The right rear arm of our quadcopter reaches far back from the middle of the body, so it has the longest lever of all.

Positions are in mm from the middle of the motor axes, y forward. The motor axis is at (260, -219), and the arm points 47° back from sideways. The motor gives 50 N upward. It bolts down from below with M4 on a 25 or 30 circle, has a 12 shaft clip, and may be 62 across.

Two plates, 7 apart, grip the root. Their outer edge runs from (65.5, 34) to (60.5, -21). Screws cross the root at (48, -10), M4, and (37.5, 46), M3. An M4 at (0, 42) is shared with the left arm. Keep clear of an 8 mm spacer at (15.25, 84.25).

Landings can put the tip on the ground first. Mass matters more than anything but strength. 300 a year, for use in rain and dust.

The lever to the plates' edge is 289 mm, which makes 14.5 N m at full thrust. A solid 7 mm bar would carry that easily but weigh about 160 g in the shaft alone, so the metal has to follow the moment.

I rout the arm from 7 mm 7075-T6 plate and pocket it from below. What stays is a 0.8 mm skin, 1.1 mm rims and a spine that swells from 3.5 mm near the motor to 16 mm at the root. Taken alone, the spine sees 14,500 / (15.7 x 7² / 6) = 113 MPa at the edge.

Ribs of 2.5 mm spread the load from the spine to the screws, which stand in full-depth bosses of 11 and 9 mm. The root bends round to meet the left arm at the centre line, where the shared screw lies half in each.

Under the motor 2.5 mm remains. A 4 mm spine passes between the screw heads and round the shaft hole into the guard, so a blow on the tip reaches the shaft.

CAD program (FreeCAD, mm):

```python
"""Right rear arm. The origin lies on the motor axis, at the arm's underside; x points out along the arm and z up."""

import math
import FreeCAD as App
import Part
from FreeCAD import Vector

ARM = 7
FLOOR = 0.8
RIM = 1.1  # stays at full thickness along every edge
POCKET_CORNER = 1.7
SMALLEST_POCKET = 20  # mm2 that the cutter's centre can sweep
POST_BOSS = 9
BOLT_BOSS = 11
DIAGONAL = 680
MOTOR_X = 260
MOTOR_Y = math.sqrt((DIAGONAL / 2) ** 2 - MOTOR_X ** 2)
REAR_SWEEP = -47
MOTOR_CIRCLES = (25, 30)  # M4 patterns of 42 to 52 mm stators, across opposite holes
MOTOR_SLOT = 4.5
MOTOR_RELIEF = 12.5
M3_CLEAR = 3.2
M4_CLEAR = 4.2


def pair(x, y):
    return [(x, y), (-x, y)]


REAR_ROOT_POSTS = pair(37.5, 46)
REAR_BOLTS = pair(48, -10)
REAR_KEY = (0, 42)
ROOT_GAP = 0.15  # from the centre line to each root
FORK = [(49.5, -27.5, 1), (27, -2.5, 8)]
PAD = [(-23, 11.5, 10), (-17, 17.5, 2), (-7.5, 19.5, 1), (-4, 15.5, 3), (3.5, 15.5, 3), (7.5, 19.5, 1), (41, 11.5, 1),
       (47, -1.5, 1), (22.5, -6.5, 3), (17, -16.5, 1), (7.5, -19.5, 1), (3.5, -15.5, 3), (-4, -15.5, 3),
       (-7.5, -19.5, 1), (-17, -17.5, 2), (-23, -11.5, 10)]
GUARD_WINDOW = [(21.5, 1, 1.8), (36.5, 1.7, 1.8), (34, 7.7, 2), (19, 10.7, 1.8)]
REAR_ROOT = [(64.5, -27, 10), FORK[0], FORK[1], (25, 18, 10), (ROOT_GAP, 36, 1), (ROOT_GAP, 52, 1), (47.5, 53.5, 6),
             (185, -117.5, 2000)]
PAD_BACK = -18  # along the arm from the motor axis: a cross wall parts the pad's pocket from the shaft's
PAD_FLOOR = 2.5  # under the motor screws' heads
PAD_SPINE = (28, 4)  # reach, width: it runs on between those heads into the guard, which strikes the ground in a landing
RELIEF_BOSS = 15.5  # takes the spine round the relief, clear of M4 washers on the smaller circle
SPINE_TIP = 3.5
REAR_SPINE = ((57, -4), 16)
SPINE_HEEL = 3  # its width at the key screw
REAR_ARM_RIBS = [[(41, -17.5), REAR_BOLTS[0], REAR_SPINE[0], (78, 15)], [REAR_SPINE[0], REAR_ROOT_POSTS[0], (36, 51.5)]]
ARM_RIB = 2.5


def outline(corners):
    """The face inside a ring of corners, each rounded to its own radius."""
    points = [Vector(x, y, 0) for x, y, _ in corners]
    arcs = []
    for before, point, after, corner in zip(points[-1:] + points[:-1], points, points[1:] + points[:1], corners):
        radius = corner[2]
        back = (before - point).normalize()
        ahead = (after - point).normalize()
        half = back.getAngle(ahead) / 2
        reach = radius / math.tan(half)
        middle = point + (back + ahead).normalize() * (radius / math.sin(half) - radius)
        arcs.append((point + back * reach, middle, point + ahead * reach))
    edges = []
    for arc, following in zip(arcs, arcs[1:] + arcs[:1]):
        edges.append(Part.Arc(*arc).toShape())
        edges.append(Part.LineSegment(arc[2], following[0]).toShape())
    return Part.Face(Part.Wire(edges))


def on_arm(point, motor_y, sweep):
    """A point of the frame, along and across a right arm from its motor axis."""
    turn = App.Rotation(Vector(0, 0, 1), -sweep)
    spot = turn.multVec(Vector(point[0] - MOTOR_X, point[1] - motor_y, 0))
    return (spot.x, spot.y, *point[2:])


def slot(a, b, width):
    """A round-ended bar from one point to another."""
    a, b = Vector(a[0], a[1], 0), Vector(b[0], b[1], 0)
    along = (b - a).normalize() * (width / 2)
    side = Vector(-along.y, along.x, 0)
    return Part.Face(Part.Wire([
        Part.LineSegment(a - side, b - side).toShape(),
        Part.Arc(b - side, b + along, b + side).toShape(),
        Part.LineSegment(b + side, a + side).toShape(),
        Part.Arc(a + side, a - along, a - side).toShape(),
    ]))


def ribs(runs, width):
    """A bar from each point of a run to the next, with the cutter's radius round it."""
    return [slot(a, b, width + 2 * POCKET_CORNER) for run in runs for a, b in zip(run, run[1:])]


def bosses(spots, d):
    """A disc at each spot, with the cutter's radius round it."""
    return [Part.Face(Part.Wire(Part.makeCircle(d / 2 + POCKET_CORNER, Vector(x, y, 0)))) for x, y in spots]


def pocket_wall(bay):
    """The wall that a cutter leaves when its centre runs round a bay."""
    edges = [edge for edge in bay.OuterWire.OrderedEdges if edge.Length > 0.02]
    paths = []
    for edge, following in zip(edges, edges[1:] + edges[:1]):
        path = list(edge.discretize(3))
        gaps = [min((vertex.Point - point).Length for vertex in following.Vertexes) for point in path]
        if gaps[0] < gaps[2]:
            path.reverse()
        paths.append(path)

    ring = [point for path in paths for point in path[:2]]
    area = sum(a.x * b.y - a.y * b.x for a, b in zip(ring, ring[1:] + ring[:1]))
    outward = Vector(0, 0, 1 if area > 0 else -1)

    runs = []
    for edge, path in zip(edges, paths):
        start, middle, end = path
        chord = end - start
        if isinstance(edge.Curve, Part.Circle):
            centre = edge.Curve.Center
            bulge = 1 if chord.cross(middle - start).dot(outward) < 0 else -1
            scale = bulge * POCKET_CORNER / edge.Curve.Radius
            runs.append([point + (point - centre) * scale for point in path])
        else:
            step = chord.cross(outward).normalize() * POCKET_CORNER
            runs.append([point + step for point in path])

    wall = []
    for edge, path, (start, middle, end), (following, _, _) in zip(edges, paths, runs, runs[1:] + runs[:1]):
        corner = (end - following).Length > 0.02
        end = end if corner else following
        if isinstance(edge.Curve, Part.Circle):
            wall.append(Part.Arc(start, middle, end).toShape())
        else:
            wall.append(Part.LineSegment(start, end).toShape())
        if corner:
            centre = path[2]
            bisector = ((end - centre) + (following - centre)).normalize()
            wall.append(Part.Arc(end, centre + bisector * POCKET_CORNER, following).toShape())
    return Part.Wire(wall)


def pockets(face, solid):
    """All of a face but its rims and the solid shapes, with round corners."""
    room = face.makeOffset2D(-RIM - POCKET_CORNER).cut(solid)  # for the cutter's centre
    return [Part.Face(pocket_wall(bay)) for bay in room.Faces if bay.Area > SMALLEST_POCKET]


def arm(pad, window, root, screws, spine, wide, root_ribs):
    """A right arm. screws: the M4 near the plates' edge, the M3, and the key, which is the M4 shared with the left arm."""
    bolt, post, key = screws
    up = Vector(0, 0, ARM)
    plan = outline(pad + root)
    opening = outline(window)
    part = plan.extrude(up).cut(opening.extrude(up))

    pad_side = Part.makeBox(100, 100, 2, Vector(PAD_BACK, -50, -1))
    head = plan.common(pad_side).Faces[0]
    shaft = plan.cut(pad_side).Faces[0]

    pad_solid = [opening.makeOffset2D(RIM + POCKET_CORNER),
                 *ribs([[(PAD_BACK, 0), (PAD_SPINE[0], 0)]], PAD_SPINE[1]), *bosses([(0, 0)], RELIEF_BOSS)]
    part = part.cut([pocket.extrude(Vector(0, 0, ARM - PAD_FLOOR)) for pocket in pockets(head, pad_solid)])

    stations = [(PAD_BACK, 0, SPINE_TIP), (*spine, wide), (*key, SPINE_HEEL)]
    flanks = [[(x, y + side * width / 2, 1) for x, y, width in stations] for side in (1, -1)]
    solid = [outline(flanks[0] + flanks[1][::-1]).makeOffset2D(POCKET_CORNER), *ribs(root_ribs, ARM_RIB),
             *bosses([bolt], BOLT_BOSS), *bosses([post, key], POST_BOSS)]
    part = part.cut([pocket.extrude(Vector(0, 0, ARM - FLOOR)) for pocket in pockets(shaft, solid)])

    holes = [Part.makeCylinder(MOTOR_RELIEF / 2, ARM)]
    inner, outer = MOTOR_CIRCLES
    for angle in (45, 135, 225, 315):
        x, y = math.cos(math.radians(angle)), math.sin(math.radians(angle))
        ends = [(x * d / 2, y * d / 2) for d in (inner, outer)]
        holes.append(slot(*ends, MOTOR_SLOT).extrude(up))
    for (x, y), d in ((bolt, M4_CLEAR), (key, M4_CLEAR), (post, M3_CLEAR)):
        holes.append(Part.makeCylinder(d / 2, ARM, Vector(x, y, 0)))
    return part.cut(holes).removeSplitter()


pad, window = ([(x, -y, r) for x, y, r in ring] for ring in (PAD, GUARD_WINDOW))
root, screws, (spine,), *root_ribs = ([on_arm(p, -MOTOR_Y, REAR_SWEEP) for p in run] for run in (
    REAR_ROOT[::-1], (REAR_BOLTS[0], REAR_ROOT_POSTS[0], REAR_KEY), REAR_SPINE[:1], *REAR_ARM_RIBS))

result = arm(pad, window, root, screws, spine, REAR_SPINE[1], root_ribs)
Part.show(result)
```
